At the mouth of a smoke fan, mist has to enter the air stream from all round. We need the inner wall of the ring-shaped water chamber there. Air arrives through an opening of 660 mm. The chamber's outer shell is 820 mm inside and 155 mm long, and a flat ring closes it at the rear. The wall carries 320 bought nozzles with G1/4 threads, 15 mm across flats, which give 1.5 L/min each at 10 bar. Water behind the wall may reach 16 bar. Keep within 850 mm across and 165 mm long; 30 a year.

A cone that opens toward the mouth turns every nozzle 19 degrees forward, so the mist goes with the air. It widens from 690 to 796 mm over 155 mm.

The nozzles sit in four rows of 80. In the narrowest row they are 28 mm apart, which leaves room for a socket. Together they give 320 × 1.5 = 480 L/min, or 8 L/s.

Threads set the thickness: 6 mm gives a G1/4 nozzle about four and a half turns. Water presses the wall inward, and at 16 bar its widest row sees about 180 MPa between the holes, below the 210 MPa yield of 304.

The cone is spun in one piece, so there is no lengthwise seam to cross the threads. Spinning also forms both rims: one turned in to 660 mm, which is welded to the rear ring, and one turned out to 844 mm, which covers the shell's front edge. Tapping follows.

CAD program (build123d, mm):

```python
"""Mist cone."""

from math import atan2, cos, degrees, radians, sin, tan
from build123d import *

MOUTH_R = 422
THROAT_R = 345
LIP_R = 330
MIST_L = 155
MIST_R = 398
MIST_T = 6
MIST_ROWS, MIST_JETS, JET_THREAD = (34, 66, 98, 130), 80, 13.2  # G1/4 nozzle seats
HANGING = (Align.CENTER, Align.CENTER, Align.MAX)


def polar(r, angle, centre=(0, 0)):
    return centre[0] + r * cos(radians(angle)), centre[1] + r * sin(radians(angle))


def heading(a, b):
    return degrees(atan2(b[1] - a[1], b[0] - a[0]))


def along(a, b, run, left=0):
    """The point that lies run from a toward b, and left of that line."""
    return polar(left, heading(a, b) + 90, polar(run, heading(a, b), a))


def outline(points):
    """A face through corners (u, v) or (u, v, radius)."""
    corners, ends, edges = [Vector(p[0], p[1]) for p in points], [], []
    for k, here in enumerate(corners):
        radius = points[k][2] if len(points[k]) > 2 else 0
        back, on = (corners[k - 1] - here).normalized(), (corners[(k + 1) % len(corners)] - here).normalized()
        half = radians(back.get_angle(on)) / 2
        ends.append((here + back * (radius / tan(half)), here + on * (radius / tan(half))))
        if radius:
            edges.append(Edge.make_three_point_arc(ends[k][0], here + (back + on).normalized() * (radius / sin(half) - radius), ends[k][1]))
    edges += [Edge.make_line(ends[k - 1][1], ends[k][0]) for k in range(len(ends)) if (ends[k - 1][1] - ends[k][0]).length > 1e-4]
    face = Face(Wire.combine(edges)[0])
    return face if face.normal_at().Z > 0 else -face


def folded(line, t, r):
    """Section of a sheet with one face on line, its thickness to the left, and bends of inside radius r."""
    face, back = [line[0]], [along(line[0], line[1], 0, t)]
    for a, b, c in zip(line, line[1:], line[2:]):
        turn = (heading(b, c) - heading(a, b) + 180) % 360 - 180
        face.append((*b, r + t * (turn > 0)))
        back.append((*along(b, c, t * tan(radians(turn / 2)), t), r + t * (turn < 0)))
    return outline([*face, line[-1], along(line[-1], line[-2], 0, -t), *back[::-1]])


def drill(places, d, depth):
    """Holes in the open part, down from each place."""
    with Locations(*[place * Pos(0, 0, 1) for place in places]):
        Cylinder(d / 2, depth + 1, align=HANGING, mode=Mode.SUBTRACT)


MIST_LINE = [(LIP_R, 0), (THROAT_R, 0), (MIST_R, MIST_L), (MOUTH_R, MIST_L)]
JET_PLACES = [Rot(0, 0, 360 * (k + 0.5) / MIST_JETS) * Pos(THROAT_R + (MIST_R - THROAT_R) * z / MIST_L, 0, z) * Rot(0, -heading(*MIST_LINE[1:3]), 0)
              for z in MIST_ROWS for k in range(MIST_JETS)]


def spun(line, t, r):
    """A spun shell whose inside follows line, (radius, z)."""
    with BuildPart() as shell:
        with BuildSketch(Plane.XZ):
            add(folded(line[::-1], t, r))
        revolve(axis=Axis.Z)
    return shell.part


with BuildPart() as cone:
    add(spun(MIST_LINE, MIST_T, 2 * MIST_T))
    drill(JET_PLACES, JET_THREAD, MIST_T + 2)

result = cone.part
```
